Chest structure of a 2.1 kg robot. Datum: waist axis, midline; y to the rear, z up.

- Arm drives: one a side, output outward at y = 8, z = 44, faces at |x| = 49. Cases reach 44 mm inward, y −2 to 38, z 34 to 54. M2 threads at y 0.5 and 35.5, z 36.5 and 51.5.
- Outside each: a 30.4 mm bearing housing on that axis, covering the front two threads; its M2 screws sit ±15.5 along y, ±8.5 along z.
- Waist fork: flat top at z = 28.5, M3 holes at x ±10, y ±5. A lead behind it needs room from y = 13.5 on.
- Chest plate: M3 threads at |x| = 48.8, y −18, z 26 and 34.5.
- Deck: underside z = 59.5, M3 holes at x ±42, y −2 and 22.
- Rear cover: outside |x| = 51.2, M3 holes at y 42, z 37.5 and 50.5.
- Each arm: 0.2 kg, 1.47 N m. Falls.
- 100 a year.

Everything on the chest meets here, so one folded piece keeps the two arm axes in line. It is a channel of 2 mm 5052-H32, 102 mm wide, with the drives screwed to the insides of its walls.

The front two drive screws lie under the bearing housing, so their holes are countersunk from outside. The walls also carry M2 threads for the housing.

The floor rests on the waist fork and has four pressed M3 nuts. A lip along its front edge, up to z = 40, stiffens it between the walls. A notch in the rear edge clears the lead.

The walls turn in at the top as 14 mm ledges with nuts for the deck. The middle stays open, and the drives slide in from behind. Forward ears take the chest plate's screws, and the rear ends have pressed nuts for the cover. Round reliefs separate the ears from the floor's bend.

CAD program (FreeCAD, mm):

```python
"""Torso frame. A channel round both shoulder servos, with ears for the chest plate and ledges for the deck."""

import FreeCAD as App
import Part
from FreeCAD import Vector

FRAME = 2
M2_TAP = 2
M2_CLEAR = 2.4
M2_SUNK = 4.6
M3_CLEAR = 3.4
CLINCH_HOLE = 4.2  # for self-clinching nuts and standoffs M3, pressed in after anodising
SERVO_L = 40
SERVO_W = 20
SERVO_NOSE = 10
PILLAR_IN = 2.5
PILLARS = [(x, s * (SERVO_W / 2 - PILLAR_IN)) for x in (SERVO_NOSE - PILLAR_IN, SERVO_NOSE - SERVO_L + PILLAR_IN) for s in (1, -1)]
HUB_HOLE = 10
WINDOW_X = -21
WINDOW_D = 11
HOUSING_SCREWS = [(x, y) for x in (15.5, -15.5) for y in (8.5, -8.5)]
YOKE_W = 27
TORSO_X, TORSO_FLOOR, TORSO_TOP, FLOOR_Y, LEDGE_Y, LEDGE_X = 51, 28.5, 59.5, (-10, 17), (-10.5, 29), 37  # floor and ledges
LIP_X, LIP_TOP = 38, 40  # stiffens the floor
WAIST_SCREWS = [(x, y) for x in (10, -10) for y in (5, -5)]
SHOULDER_Y = 8
SHOULDER_Z = 44
CHEST_Y = -28
CHEST_SCREWS = [(-18, 26), (-18, 34.5)]
DECK_SCREWS = [(x, y) for x in (42, -42) for y in (-2, 22)]
BOX_SCREWS = [(42, SHOULDER_Z + z) for z in (6.5, -6.5)]
X, Y, Z = Vector(1, 0, 0), Vector(0, 1, 0), Vector(0, 0, 1)


def level(z, spots):
    return [Vector(x, y, z) for x, y in spots]


def side(spots):
    """Points in the middle of the side wall, from (y, z)."""
    return [Vector(TORSO_X - FRAME / 2, y, z) for y, z in spots]


def front(y, spots):
    return [Vector(x, y, z) for x, z in spots]


def shoulder(spots):
    """Points in the side wall, from the servo's own (x, y)."""
    return side([(SHOULDER_Y - x, SHOULDER_Z - y) for x, y in spots])


def outline(points):
    return Part.makePolygon([*points, points[0]])


def wall(wire, axis):
    """A sheet with the wire in its middle."""
    return Part.Face(wire).translated(axis * (-FRAME / 2)).extrude(axis * FRAME)


def rounded(sheet, radius, corners):
    """Rounds the edges through the sheet whose middles are the corners."""
    edges = [e for e in sheet.Edges if any(e.CenterOfMass.distanceToPoint(c) < 0.01 for c in corners)]
    return sheet.makeFillet(radius, edges)


def holes(d, points, axis):
    return [Part.makeCylinder(d / 2, 2 * FRAME, p - axis * FRAME, axis) for p in points]


def servo_seat():
    """Holes for a servo's face or back."""
    return [
        *holes(M2_CLEAR, shoulder(PILLARS), X),
        *holes(HUB_HOLE, shoulder([(0, 0)]), X),
        *holes(WINDOW_D, shoulder([(WINDOW_X, 0)]), X),
    ]


def hub_seat():
    """A servo's seat, with the threads for a bearing housing on its other side."""
    return servo_seat() + holes(M2_TAP, shoulder(HOUSING_SCREWS), X)


def countersinks(spots):
    """For ISO 10642 M2."""
    return [Part.makeCone(M2_SUNK / 2, 0, M2_SUNK / 2, p + X * (FRAME / 2), X * -1) for p in shoulder(spots)]


def bend(t, start, end, leg_a, leg_b):
    """The square bend between two walls whose outer faces would meet from start to end; the legs point along the walls."""
    run = end - start
    centre = start + (leg_a + leg_b) * (2 * t)
    out_a, out_b = leg_b * (-2 * t), leg_a * (-2 * t)
    edge = [centre + out_a, centre + out_a * 0.5]
    section = Part.Face(outline([*edge, edge[1] + run, edge[0] + run]))
    return section.revolve(centre, out_a.cross(out_b), 90)


low, high, flat, lip = TORSO_FLOOR + 2 * FRAME, TORSO_TOP - 2 * FRAME, TORSO_X - 2 * FRAME, FLOOR_Y[0] - 2 * FRAME
ear, ear_back, ear_low, ear_top, tail = CHEST_Y + 4, FLOOR_Y[0] - FRAME, 22, 41, BOX_SCREWS[1][0] + 5

# floor
floor_z = TORSO_FLOOR + FRAME / 2
floor = Part.makeBox(2 * flat, FLOOR_Y[1] - FLOOR_Y[0], FRAME, Vector(-flat, FLOOR_Y[0], TORSO_FLOOR))
slot_x, slot_r = 20 / 2, FLOOR_Y[1] - YOKE_W / 2
a, b, c, d, right, left = level(TORSO_FLOOR - FRAME, [
    (slot_r - slot_x, FLOOR_Y[1] - slot_r),
    (slot_x - slot_r, FLOOR_Y[1] - slot_r),
    (slot_x - slot_r, FLOOR_Y[1] + slot_r),
    (slot_r - slot_x, FLOOR_Y[1] + slot_r),
    (slot_x, FLOOR_Y[1]),
    (-slot_x, FLOOR_Y[1]),
])
slot = Part.Wire([
    Part.LineSegment(a, b).toShape(),
    Part.Arc(b, right, c).toShape(),
    Part.LineSegment(c, d).toShape(),
    Part.Arc(d, left, a).toShape(),
])
floor = floor.cut(Part.Face(slot).extrude(Z * (3 * FRAME)))  # clears the waist's lead
floor = floor.cut(holes(CLINCH_HOLE, level(floor_z, WAIST_SCREWS), Z))

# lip
lip_bend = bend(FRAME, Vector(-LIP_X, lip, TORSO_FLOOR), Vector(LIP_X, lip, TORSO_FLOOR), Y, Z)
corners = front(lip + FRAME / 2, [(-LIP_X, low), (LIP_X, low), (LIP_X, LIP_TOP), (-LIP_X, LIP_TOP)])
lip_wall = rounded(wall(outline(corners), Y), 3, corners[2:])

# side wall
floor_bend = bend(FRAME, Vector(TORSO_X, FLOOR_Y[0], TORSO_FLOOR), Vector(TORSO_X, FLOOR_Y[1], TORSO_FLOOR), -X, Z)
corners = side([
    (FLOOR_Y[0], low), (tail, low), (tail, high), (LEDGE_Y[0], high), (LEDGE_Y[0], ear_top),
    (ear, ear_top), (ear, ear_low), (ear_back, ear_low), (ear_back, low),
])
relief_top = side([(ear_back + FRAME / 2, low + FRAME / 2)])[0]
relief = Part.Arc(corners[-1], relief_top, corners[0]).toShape()  # bend relief
side_wall = wall(Part.Wire([*Part.makePolygon(corners).Edges, relief]), X)
side_wall = rounded(side_wall, 3, corners[1:3])
side_wall = rounded(side_wall, 1, corners[4:5])
side_wall = rounded(side_wall, 2, corners[5:8])
side_wall = side_wall.cut([
    *hub_seat(),
    *holes(M3_CLEAR, side(CHEST_SCREWS), X),
    *holes(CLINCH_HOLE, side(BOX_SCREWS), X),
])
side_wall = side_wall.cut(countersinks(PILLARS[:2]))

# ledge
ledge_bend = bend(FRAME, Vector(TORSO_X, LEDGE_Y[0], TORSO_TOP), Vector(TORSO_X, LEDGE_Y[1], TORSO_TOP), -X, -Z)
ledge_z = TORSO_TOP - FRAME / 2
corners = level(ledge_z, [(flat, LEDGE_Y[0]), (flat, LEDGE_Y[1]), (LEDGE_X, LEDGE_Y[1]), (LEDGE_X, LEDGE_Y[0])])
ledge = rounded(wall(outline(corners), Z), 2, corners[2:])
ledge = ledge.cut(holes(CLINCH_HOLE, level(ledge_z, DECK_SCREWS[:2]), Z))

flank = [floor_bend, side_wall, ledge_bend, ledge]
other_flank = [s.mirror(Vector(0, 0, 0), X) for s in flank]
frame = floor.multiFuse([lip_bend, lip_wall, *flank, *other_flank]).removeSplitter()

result = frame
Part.show(result)
```
